Inside a robot's wrist, a small pinion drives this gear, which turns a bevel pinion's shaft. The step should be a little over 3:1. Two go into each robot, 3,000 a year.

Zero is the floor of the pocket that both gears run in. The pocket is 13 mm deep, with a radius of 14.3 mm round your shaft. The driving pinion has 12 teeth of module 0.7 with a shift of +0.4, from 1 to 12 mm, on a parallel axis 17.5 mm away. Your shaft has a 10 mm seat, ground 0.02 mm over size, from 2 to 12 mm, with a 3 × 3 × 8 key sunk 1.8 mm.

The pinion brings 2.4 N m at peak, at up to 860 rpm, and reverses often. Grease is renewed through a nipple.

Twice 17.5 mm over a module of 0.7 makes 50 teeth in the pair, so the wheel has 38 and the step is 3.17:1. A shift of −0.4 balances the pinion's. The wheel is then 27.4 mm over the tips and clears the pocket by about 0.6 mm.

The teeth carry 2.4 / 0.0042 = 570 N. The face uses the whole 10 mm of the seat, because the small module needs all the width it can get. For the same reason, and because of the reversals, the steel is 16MnCr5: turned, broached, hobbed and case-hardened, with the teeth ground afterwards.

The wheel is a plain disc without hub or web. There is no length for a hub, and lightening holes would save only grams. Over the keyway, more than 5 mm of steel remains below the tooth roots. The bore is ground to 10 mm for a light press.

CAD program (build123d, mm):

```python
"""Spur wheel. The floor of the pocket, zero in the brief, is at z = 132 here, so the wheel runs from z = 134 to 144."""

from math import acos, atan2, cos, degrees, dist, pi, radians, sin, tan
from typing import NamedTuple
from build123d import *

def polar(radius, angle, centre=(0, 0)):
    return (centre[0] + radius * cos(radians(angle)), centre[1] + radius * sin(radians(angle)))


Y = Vector(0, 1, 0)
PITCH = {3: 0.5, 4: 0.7, 5: 0.8, 6: 1, 8: 1.25, 10: 1.5, 12: 1.5, 16: 2}  # M12 is the fine thread of plugs and glands
LEAD_IN = 0.5
JIG_POINT = 118  # degrees, the point of a twist drill; a blind hole with this point is reamed to its full depth


class Turning(NamedTuple):
    """Outside and bore of a turned piece, as (diameter, z) with z rising; a third number rounds the way there."""
    outside: list
    bore: list = []
    grooves: list = []


class Key(NamedTuple):
    """A parallel key to DIN 6885, on +x of its shaft."""
    shaft: float
    width: float
    height: float
    sunk: float
    start: float
    length: float

    @property
    def floor(self):
        return self.shaft / 2 - self.sunk

    @property
    def roof(self):
        return self.floor + self.height + 0.3


class Gear(NamedTuple):
    module: float
    teeth: int
    start: float
    end: float
    shift: float = 0

    @property
    def backlash(self):
        """Off each tooth as ground after hardening; a mesh has twice as much."""
        return 0.02 * self.module

    @property
    def tip(self):
        return self.module * (self.teeth + 2 + 2 * self.shift)


def heading(a, b):
    return degrees(atan2(b[1] - a[1], b[0] - a[0]))


def apex(a, from_a, b, from_b, side=1):
    """The point at those distances from a and b, on the left (1) or right (-1) of the line from a to b."""
    span = dist(a, b)
    return polar(from_a, heading(a, b) + side * degrees(acos((span**2 + from_a**2 - from_b**2) / (2 * span * from_a))), a)


def level(z):
    return Plane.XY.offset(z)


def across(x):
    """The plane at x, drawn in y and z; it looks forward."""
    return Plane.YZ.offset(x)


def outline(corners, plane=Plane.XY):
    """A face through corners (x, y) or (x, y, radius)."""
    points, path = [Vector(*c[:2]) for c in corners], []
    if sum(a.cross(b).Z for a, b in zip(points, points[1:] + points[:1])) < 0:
        return outline(corners[::-1], plane)
    for k, (corner, p) in enumerate(zip(corners, points)):
        if len(corner) < 3 or not corner[2]:
            path.append([p])
            continue
        back, on = (points[k - 1] - p).normalized(), (points[(k + 1) % len(points)] - p).normalized()
        half, radius = acos(back.dot(on)) / 2, corner[2]
        crown = p + (back + on).normalized() * (radius / sin(half) - radius)
        path.append([p + back * (radius / tan(half)), crown, p + on * (radius / tan(half))])
    return closed(path, plane)


def closed(path, plane=Plane.XY):
    """A face through single points and three-point arcs, joined by lines."""
    edges = []
    for part, following in zip(path, path[1:] + path[:1]):
        if len(part) == 3:
            edges.append(Edge.make_three_point_arc(*part))
        if (Vector(part[-1]) - Vector(following[0])).length > 1e-6:
            edges.append(Edge.make_line(part[-1], following[0]))
    return plane * Face(Wire(edges))


def hull(circles, plane=Plane.XY, grow=0):
    """The face inside a band laid anticlockwise round circles (x, y, radius)."""
    leaves = [heading(a, b) - degrees(acos((a[2] - b[2]) / dist(a[:2], b[:2]))) for a, b in zip(circles, circles[1:] + circles[:1])]
    arcs = [(c, leaves[k - 1], (leaves[k] - leaves[k - 1]) % 360) for k, c in enumerate(circles)]
    return closed([[polar(c[2] + grow, start + sweep * f, c) for f in (0, 0.5, 1)] for c, start, sweep in arcs], plane)


def disc(d, plane=Plane.XY, at=(0, 0)):
    return plane * Face(Wire.make_circle(d / 2, Plane((*at, 0))))


def oblong(x0, x1, y0, y1, radius=0, plane=Plane.XY):
    return outline([(x0, y0, radius), (x1, y0, radius), (x1, y1, radius), (x0, y1, radius)], plane)


def spun(profile, plane=Plane.XY, at=(0, 0), mode=Mode.ADD):
    """Revolves corners (radius, height) about the plane's normal."""
    origin = plane.from_local_coords((*at, 0))
    return revolve(outline(profile, Plane(origin, plane.x_dir, -plane.y_dir)), Axis(origin, plane.z_dir), mode=mode)


def machine(cuts):
    """Takes the cuts out of the piece; blind threads end in their tap drill."""
    tools = {}
    for cut in cuts:
        r, profile = cut.d / 2, [(0, 0)]
        profile += [(r + LEAD_IN, 0), (r, LEAD_IN)] if cut.kind == "seat" else [(r, 0)]
        profile.append((r, cut.depth))
        if cut.kind == "tap" and not cut.through:
            core = r - PITCH[cut.d] / 2
            profile += [(core, cut.depth), (core, cut.depth + 2 * PITCH[cut.d])]
        if cut.kind == "ream" and not cut.through:
            profile += [(r - 0.1, cut.depth)] if cut.point == JIG_POINT else [(r - 0.1, cut.depth), (r - 0.1, cut.depth + 1)]
        point = profile[-1][0] * tan(radians(90 - cut.point / 2)) if cut.kind in ("drill", "tap", "ream") and not cut.through else 0
        tool = spun([*profile, (0, profile[-1][1] + point)], Plane(cut.at, z_dir=cut.along), mode=Mode.PRIVATE)
        tools.setdefault((cut.kind, cut.d), []).append(tool)
    for alike in tools.values():
        add(alike, mode=Mode.SUBTRACT)


def steps(start, *lands, bore=False, edge=LEAD_IN):
    """A stepped contour from lands (diameter, end), with every outer edge chamfered."""
    way, points = -1 if bore else 1, []
    for k, (d, end) in enumerate(lands):
        rise = way * (d - lands[k - 1][0]) / 2 if k else edge
        fall = way * (d - lands[k + 1][0]) / 2 if k + 1 < len(lands) else edge
        first, last = min(max(rise, 0), edge), min(max(fall, 0), edge)
        points += [(d - 2 * way * first, start), (d, start + first), (d, end - last), (d - 2 * way * last, end)]
        start = end
    return [p for k, p in enumerate(points) if not k or dist(p, points[k - 1]) > 1e-6]


def bored(start, *lands, edge=LEAD_IN):
    return steps(start, *lands, bore=True, edge=edge)


def turn(shape):
    inside = shape.bore or [(0, shape.outside[0][1]), (0, shape.outside[-1][1])]
    corners, path = shape.outside + inside[::-1], []
    for before, (d, z, *radius) in zip(corners[-1:] + corners, corners):
        a, b = (before[0] / 2, before[1]), (d / 2, z)
        path.append([a, polar(radius[0], heading(a, b) - 90, apex(a, radius[0], b, radius[0])), b] if radius else [b])
    revolve(closed(path, Plane.XZ), Axis.Z)
    for d, start, end in shape.grooves:
        spun([(d / 2, start), (d, start), (d, end), (d / 2, end)], mode=Mode.SUBTRACT)


def half_tooth(module, teeth, shift, backlash, radius):
    """Half the angle of a 20 degree involute tooth at that radius."""
    pressure = radians(20)
    roll = acos(min(1, module * teeth / 2 * cos(pressure) / radius))
    thick = pi / 2 + 2 * shift * tan(pressure) - backlash / module
    return degrees(thick / teeth + tan(pressure) - pressure - tan(roll) + roll)


def cut_teeth(gear):
    """Cuts the gaps of a spur gear, with a tooth on +x."""
    tip = gear.tip / 2 + 0.1
    root = gear.tip / 2 - 2.25 * gear.module
    foot = max(root, gear.module * gear.teeth / 2 * cos(radians(20)))
    half = {r: half_tooth(gear.module, gear.teeth, gear.shift, gear.backlash, r) for r in (root, foot, (foot + tip) / 2, tip)}
    path = []
    for k in range(gear.teeth):
        rising, falling = ([polar(r, 360 * k / gear.teeth + side * half[r]) for r in (root, foot, (foot + tip) / 2, tip)] for side in (-1, 1))
        path += [rising[:1], rising[1:], falling[:0:-1], falling[:1]]
    gaps = Face(disc(gear.tip + 1).outer_wire(), [closed(path).outer_wire()])
    extrude(level(gear.start) * gaps, gear.end - gear.start, mode=Mode.SUBTRACT)


BEVEL_FLANK = (-0.72, -0.65, -0.5, -0.25, 0.05, 0.4, 0.75, 1.1)  # heights in modules, from under the lowest contact to over the tip
BEVEL_DEDENDUM, BEVEL_FILLET = 1.25, 0.3  # modules


def bevel_gap(gear, size):
    """The section of the tooth gap on +x, square to the pitch cone: its plane, and one side from the floor up as fillet, wall and flank."""
    d, z = gear.point(size, 0)
    plane = Plane((d / 2, 0, z), -Y, (sin(gear.cone), 0, cos(gear.cone)))
    rays = [gear.flank_ray(gear.shift + height) for height in BEVEL_FLANK]
    foot, *rest = (tuple(plane.to_local_coords(ray * (plane.origin.length / ray.dot(plane.z_dir))))[:2] for ray in rays)
    radius = BEVEL_FILLET * gear.module * size
    corner = [polar(radius, angle, (foot[0] - radius, (gear.shift - BEVEL_DEDENDUM) * gear.module * size + radius)) for angle in (-90, -45, 0)]
    return plane, [Edge.make_three_point_arc(*corner), Edge.make_line(corner[2], foot), Edge.make_spline([Vector(p) for p in (foot, *rest)])]


def cut_bevel_teeth(gear):
    sections = []
    for plane, side in (bevel_gap(gear, size) for size in gear.ends):
        other, over = [edge.mirror(Plane.YZ) for edge in side], Vector(0, (gear.shift + 1.2) * gear.module * gear.ends[1])
        roof = [Edge.make_line(side[-1] @ 1, over), Edge.make_line(over, other[-1] @ 1)]
        sections.append(plane * Wire([Edge.make_line(other[0] @ 0, side[0] @ 0), *side, *roof, *other[::-1]]))
    gap = Solid.make_loft(sections, ruled=True)
    add([gap.rotate(Axis.Z, 360 * (k + 0.5) / gear.teeth) for k in range(gear.teeth)], mode=Mode.SUBTRACT)


def key_face(key):
    ends = (key.start + key.width / 2, key.start + key.length - key.width / 2)
    return hull([(0, z, key.width / 2) for z in ends], across(key.floor))


def cut_keyseat(key):
    extrude(key_face(key), key.height, mode=Mode.SUBTRACT)


def flat_face(flat):
    """The face of a flat (height over the axis, from, to) on +x of a shaft."""
    height, start, end = flat
    return oblong(-9, 9, start, end, 0, across(height))


def cut_keyway(key):
    extrude(oblong(0, key.roof, -key.width / 2, key.width / 2, 0, level(key.start)), 60, both=True, mode=Mode.SUBTRACT)


TICK_W, TICK_L, TICK_DEEP = 1.5, 5, 0.5


def cut_ticks(ticks):
    for floor in ticks:
        extrude(hull([(x, 0, TICK_W / 2) for x in (-TICK_L / 2, TICK_L / 2)], floor), 3 * TICK_DEEP, mode=Mode.SUBTRACT)


SPUR_WHEEL = Gear(0.7, 38, 134, 144, -0.4)
SPUR_KEY = Key(10, 3, 3, 1.8, 135, 8)
SPUR_BLANK = Turning(steps(SPUR_WHEEL.start, (SPUR_WHEEL.tip, SPUR_WHEEL.end), edge=0.3), bored(SPUR_WHEEL.start, (10, SPUR_WHEEL.end), edge=0))
shape = SPUR_BLANK
cuts = ()
gear = SPUR_WHEEL
key = SPUR_KEY
flat = None
ticks = ()

with BuildPart() as piece:
    turn(shape)
    machine(cuts)
    cut_ticks(ticks)
    if flat:
        extrude(flat_face(flat), 3, mode=Mode.SUBTRACT)
    if key:
        (cut_keyway if shape.bore and abs(min(d for d, _ in shape.bore) - key.shaft) < 0.1 else cut_keyseat)(key)
    if gear:
        (cut_teeth if isinstance(gear, Gear) else cut_bevel_teeth)(gear)

result = piece.part
```
